- The idle gear of a two-gear oil pump that delivers 2.1 ml a turn at up to 20 MPa.
- Datum: its own axis, and the middle of the tooth width.
- Drive gear: parallel axis 22 mm away, 14 teeth, module 1.5, 20° pressure angle, profile shift +0.37, 24.94 over the tips. It turns this gear at 1,400 r/min, one to one.
- Pump body: aluminium, bore 25 round the teeth.
- Two floating bearing blocks, one on each side, leave 10.2 mm between them. Each is 16 long, measures 24.96 across where it sits in the body's bore, and holds a plain bush of 12 bore and 15 length, sunk 0.5 below both faces. A flat cover closes each end.
- Oil pressure pushes the gear sideways with about 4.2 kN, shared by both bushes.
- Runs in mineral oil, which also lubricates the bushes.
- 2,000 a year.

Gear and shaft are one piece of 16MnCr5, turned, hobbed, case-hardened and ground. The case resists wear on teeth and journals, while the core stays tough.

Each journal carries 2,100 N. On a 12 x 15 bush that is 2,100 / 180 = 12 MPa. The bush's middle lies 8 mm from the gear's face, so bending there is 2,100 x 8 / 168 = 100 MPa in the 11.96 mm journal.

The journals lie below the 18.4 mm root circle, so the hob runs out over them without touching. They are 15.5 long: they fill the bush and stop 0.5 short of the block's back, clear of the cover.

Fourteen unshifted teeth would be undercut. The shift of 0.37 prevents that and suits the 22 mm centres, where standard teeth would want 21.

The tips measure 24.94, which leaves 0.03 to the bore and little leakage while the gear is centred. Under load the journals shift 0.02 in their bushes and the blocks 0.02 in the bore, 0.04 in all, so the tips rub 0.01 deep into the bore on the inlet side. Each pump must therefore be run in under slowly rising pressure, so that the hard tips cut their own track in the aluminium, and then be flushed clean before use. A width of 10.1 leaves 0.1 of end play for the floating blocks to take up.

The model, in build123d:

```python
"""Driven gear."""

import math
from build123d import *

MODULE = 1.5
TEETH = 14
SHIFT = 0.37
BACKLASH = 0.06
TIP_D = 24.94
GEAR_W = 10.1
JOURNAL_D = 11.96
JOURNAL_L = 15.5


def turned(*profile):
    """The solid that a closed list of (diameter, z) gives about the z axis."""
    with BuildPart() as solid:
        with BuildSketch(Plane.XZ):
            with BuildLine():
                Polyline(*[(d / 2, z) for d, z in profile], close=True)
            make_face()
        revolve(axis=Axis.Z)
    return solid.part


def gear_section():
    """20 degree involute teeth, one of them on +x."""
    angle, pitch = math.radians(20), MODULE * TEETH / 2
    base, root = pitch * math.cos(angle), pitch + MODULE * (SHIFT - 1.25)
    half = (MODULE * (math.pi / 2 + 2 * SHIFT * math.tan(angle)) - BACKLASH) / (2 * pitch) + math.tan(angle) - angle

    def flank(r, side):
        roll = math.acos(min(1, base / r))
        return Vector(r, 0).rotate(Axis.Z, side * math.degrees(half - math.tan(roll) + roll))

    radii = [base + (TIP_D / 2 - base) * (k / 5) ** 1.5 for k in range(6)]
    with BuildSketch() as section:
        with BuildLine():
            for k in range(TEETH):
                rise, fall = ([flank(r, s).rotate(Axis.Z, 360 * k / TEETH) for r in radii] for s in (-1, 1))
                Spline(*rise)
                RadiusArc(rise[-1], fall[-1], -TIP_D / 2)
                Spline(*fall)
                ThreePointArc(fall[0], Vector(root, 0).rotate(Axis.Z, 360 * (k + 0.5) / TEETH), rise[0].rotate(Axis.Z, 360 / TEETH))
        make_face()
    return section.sketch


def journal_end(side):
    end = side * (GEAR_W / 2 + JOURNAL_L)
    return [(JOURNAL_D - 1, end), (JOURNAL_D, end - side * 0.5)]


front = journal_end(-1)

profile = front + journal_end(1)[::-1]
with BuildPart() as gear:
    with BuildSketch():
        add(gear_section())
    extrude(amount=GEAR_W / 2, both=True)
    add(turned((0, profile[0][1]), *profile, (0, profile[-1][1])))

result = gear.part
```
